On a steered drive unit, a nose on the turning part must be stopped at 132 degrees to either side of home. This part is the fixed stop, opposite home. Datum: steering axis, z up from the fixed deck; mm.

- Nose: 50 wide with parallel flanks, reaching out to radius 210, z 6 to 46.
- Free ring for the stop: between a turning hub of radius 165 and a bearing of radius 215.
- The turning part's underside is at z 42.
- Deck: cast iron, 30 thick; it can be drilled and tapped anywhere under the stop.
- Load: 7.5 kN m about the steering axis, as a blow from either side.
- It must not shift after repeated blows.
- One per unit, 120 a year.

One arc serves both directions: the nose meets one end or the other. It is milled from C45, 36 wide on a mean radius of 194. That keeps 11 from the hub and 3 from the bearing. At 38 high it passes 4 under the turning part.

The ends are cut parallel to the nose's flank at 132 degrees, so they meet face to face. The blow is 7.5 / 0.194 = 39 kN on an area of 36 x 32, or 34 MPa.

Screws alone could slip under repeated blows. Two 20 mm dowels, 133 apart, take the shear. The blow also tries to turn the arc, so the dowel nearer to it gets about 38 kN: 38,000 / 314 = 121 MPa. Both must share the load, so both holes are round. Made apart from the deck's, even holes reamed to 20.03 and placed within 0.03 would not be sure to go on: an m6 dowel can leave only 0.009 of play, while the spacings in stop and deck can still differ by 0.06. So stop and deck are reamed together. Both are first drilled through to 19.5, with each hole placed within 0.1; the deck's designer is asked for its two holes in this state. The spacings can then differ by 0.2, so the stop is lined up on two 19.3 pins, which have 0.2 of play in each hole. It is screwed down, the pins are drawn, and stop and deck are reamed to 20 H7 in one pass. The dowels, 45 long, are driven in to 13 below the stop's top, and the two pieces are kept as a pair. Four M12 screws hold the arc down, their heads sunk 13 below its top.

CAD program (build123d, mm):

```python
"""Steering stop."""

from math import cos, radians, sin, tan
from typing import NamedTuple
from build123d import *

SCREWS = {4: (0.7, 3.3, 4.5, 8, 7, 3), 5: (0.8, 4.2, 5.5, 10, 8.5, 4), 6: (1, 5, 6.6, 11, 10, 5), 8: (1.25, 6.8, 9, 15, 13, 6),
          10: (1.5, 8.5, 11, 18, 16, 8), 12: (1.75, 10.2, 13.5, 20, 18, 10), 16: (2, 14, 17.5, 26, 24, 14), 20: (2.5, 17.5, 22, 33, 30, 17)}
DRILL_POINT = 0.5 / tan(radians(59))  # length of a 118 degree point for each mm of diameter


class Holes(NamedTuple):
    """Like holes in one face: drilled to core x deep, then tapped, reamed or milled into a slot to d x depth, with a counterbore (sink) and a lead-in."""
    face: Plane
    spots: list
    kind: str
    d: float
    depth: float
    core: float
    deep: float
    through: bool = False
    sink: tuple = (0, 0)
    lead: float = 0
    pitch: float = 0
    slot: tuple = (0, 0)  # overall length, direction


def drilled(face, spots, d, depth, through=True, sink=(0, 0), lead=0):
    return Holes(face, spots, "drill", d, depth, d, depth, through, sink, lead)


def cleared(face, spots, screw, depth, sunk=0):
    return drilled(face, spots, SCREWS[screw][2], depth, sink=(SCREWS[screw][3] if sunk else 0, sunk))


def reamed(face, spots, d, depth, through=False, spare=1):
    return Holes(face, spots, "ream", d, depth, d - (0.5 if d > 13 else 0.3), depth if through else depth + spare, through, (0, 0), 0.5)


def top(z):
    return Plane.XY.offset(z)


def polar(r, angle):
    return (r * cos(radians(angle)), r * sin(radians(angle)))


def broken(outline):
    """An outline of (r, z) corners; a third number chamfers that corner by so much."""
    points = []
    for before, corner, after in zip([outline[-1], *outline], outline, [*outline[1:], outline[0]]):
        at = Vector(*corner[:2])
        ways = [(Vector(*other[:2]) - at).normalized() * corner[2] for other in (before, after)] if len(corner) > 2 else [Vector()]
        points += [((at + way).X, (at + way).Y) for way in ways]
    return points


def half_section(outline, rounds=()):
    """The sketch of a turned outline; rounds are (r, z, radius)."""
    with BuildSketch(Plane.XZ) as section:
        Polygon(*broken(outline), align=None)
        for r, z, radius in rounds:
            fillet(section.vertices().sort_by_distance((r, z))[0], radius)
    return section.sketch


def turned(outline, rounds=()):
    with BuildPart() as piece:
        revolve(half_section(outline, rounds), Axis.Z)
    return piece.part


def slot_cutter(h):
    """The room of one slot with its lead-in, and of the drilled hole that it is milled from."""
    length, direction = h.slot
    with BuildPart() as cutter:
        add(turned([(0, 0), (h.core / 2, 0), (h.core / 2, -h.deep), (0, -h.deep - (0 if h.through else h.core * DRILL_POINT))]))
        for wider, depth, taper in ((0, h.depth, 0), (2 * h.lead, h.lead, 45)):
            with BuildSketch():
                SlotOverall(length + wider, h.d + wider, rotation=direction)
            extrude(amount=-depth, taper=taper)
    return cutter.part


def sink_holes(*groups):
    """Cuts these Holes into the part that is being built."""
    for h in groups:
        mouth, floor = h.sink if h.sink[0] else (h.d, 0)
        wall = [(0, 0), (mouth / 2 + h.lead, 0), (mouth / 2, -h.lead), (mouth / 2, -floor), (h.d / 2, -floor)] if floor else [(0, 0), (h.d / 2 + h.lead, 0), (h.d / 2, -h.lead)]
        wall += [(h.d / 2, -h.depth), *([(h.core / 2, -h.depth), (h.core / 2, -h.deep)] if h.deep > h.depth or not h.through else [])]
        wall += [(0, -h.deep - (0 if h.through else h.core * DRILL_POINT))]
        cutter = slot_cutter(h) if h.kind == "slot" else turned(list(dict.fromkeys(wall)))
        with Locations(h.face), Locations(*h.spots):
            add(cutter, mode=Mode.SUBTRACT)


STEER = 132
DOWEL_D = 20
NOSE_W = 50
STOP_R = 194
STOP_W = 36
STOP_H = 38
STOP_SCREW_SPOTS, STOP_DOWEL_SPOTS = ([polar(STOP_R, 270 + turn) for turn in turns] for turns in ((-30, -10, 10, 30), (-20, 20)))
STOP_SCREWS = cleared(top(STOP_H), STOP_SCREW_SPOTS, 12, STOP_H, 13)
STOP_DOWELS = reamed(top(STOP_H), STOP_DOWEL_SPOTS, DOWEL_D, STOP_H, True)  # drilled to 19.5, then reamed to 20 H7 in one pass with the deck, which stays its pair


def steering_stop_outline():
    """An arc about the steering axis; each end lies flat against the nose at the end of the range."""
    with BuildSketch() as outline:
        Circle(STOP_R + STOP_W / 2)
        Circle(STOP_R - STOP_W / 2, mode=Mode.SUBTRACT)
        for side in (1, -1):
            with Locations(Rot(0, 0, side * STEER) * Pos(side * (STOP_R - NOSE_W / 2), 0)):
                Rectangle(2 * STOP_R, 4 * STOP_R, mode=Mode.SUBTRACT)
        with Locations((0, STOP_R)):
            Rectangle(4 * STOP_R, 2 * STOP_R, mode=Mode.SUBTRACT)
    return outline.sketch


with BuildPart() as stop:
    extrude(steering_stop_outline(), STOP_H)
    sink_holes(STOP_SCREWS, STOP_DOWELS)

result = stop.part
```
